To drop a fishing line, a servo on a drone swings this crank through 61° and pulls a locking pin 17.7 mm by way of a short link. Take the servo's axis, and the plane 0.4 mm clear of the servo's face, as datum. The servo's shaft has a 25-tooth spline of 5.9 mm that stands 3.4 mm past that plane, with an M3 thread in its end. The link turns on a rivet 18 mm from the axis, on the servo's side of the crank; the rivet's 3.9 mm shoulder ends at the plane, and its 3 mm shank goes on through, to be closed over on the far side. A mounting flange lies 10.5 mm above the axis. Normal pull is 25 N, but the servo can stall at 2 N m. Salt water; 2,000 a year.

Stall is the load to design for: 2 N m at 18 mm is 111 N on the rivet. A plastic servo horn could strip there, so I mill the crank from 6061-T6 and anodise it.

The spline is broached 3.6 mm deep, 0.2 mm more than the shaft reaches, so the screw can pull the crank home. A 5.2 mm pilot runs on to 4.4 mm, and a 3.2 mm hole takes the screw.

The crank is 6.3 mm thick throughout, which gives the rivet a long seat and its shoulder a flat face to press on. The outline is two circles and their tangents. The hub's radius is 5.2 mm, clear of the flange above. Just outside the hub, 111 N × 13 mm / 99 mm³ = 15 MPa.

The tip runs on past the rivet and leaves 4.7 mm of metal beyond its hole for the riveting.

The model, in FreeCAD:

```python
"""Release crank. The hub's face is z = 0, and the arm points along x."""

from math import cos, pi, sin, sqrt

import FreeCAD as App
import Part
from FreeCAD import Vector

SCREW_HOLE = 3.2
SPLINE_D = 5.9
SPLINE_TEETH = 25
PIN_D = 3
CRANK_L = 20.5
CRANK_R = 18
CRANK_HIGH = 6.3
CRANK_HUB_R = 5.2
CRANK_TIP_R = 3.7
SPLINE_ROOT = 5.3
SPLINE_DEEP = 3.6
SPLINE_PILOT_D = 5.2
SPLINE_PILOT = 4.4


def lever(length, r0, r1):
    """Two circles, length apart along x, and the tangents between them."""
    lean = (r0 - r1) / length
    n = Vector(lean, sqrt(1 - lean**2), 0)
    a, b = n * r0, Vector(length, 0, 0) + n * r1
    under = [Vector(p.x, -p.y, 0) for p in (a, b)]
    edges = [
        Part.LineSegment(under[0], under[1]).toShape(),
        Part.Arc(under[1], Vector(length + r1, 0, 0), b).toShape(),
        Part.LineSegment(b, a).toShape(),
        Part.Arc(a, Vector(-r0, 0, 0), under[0]).toShape(),
    ]
    return Part.Face(Part.Wire(edges))


def spline_points():
    return [Vector(d / 2 * cos(k * pi / SPLINE_TEETH), d / 2 * sin(k * pi / SPLINE_TEETH), 0) for k, d in enumerate((SPLINE_D, SPLINE_ROOT) * SPLINE_TEETH)]


crank = lever(CRANK_L, CRANK_HUB_R, CRANK_TIP_R).extrude(Vector(0, 0, CRANK_HIGH))
points = spline_points()
spline = Part.Face(Part.makePolygon(points + points[:1]))
crank = crank.cut(spline.extrude(Vector(0, 0, SPLINE_DEEP)))  # 25-tooth servo spline
crank = crank.cut(Part.makeCylinder(SPLINE_PILOT_D / 2, SPLINE_PILOT))
crank = crank.cut(Part.makeCylinder(SCREW_HOLE / 2, CRANK_HIGH))
crank = crank.cut(Part.makeCylinder(PIN_D / 2, CRANK_HIGH, Vector(CRANK_R, 0, 0)))

result = crank.removeSplitter()
Part.show(result)
```
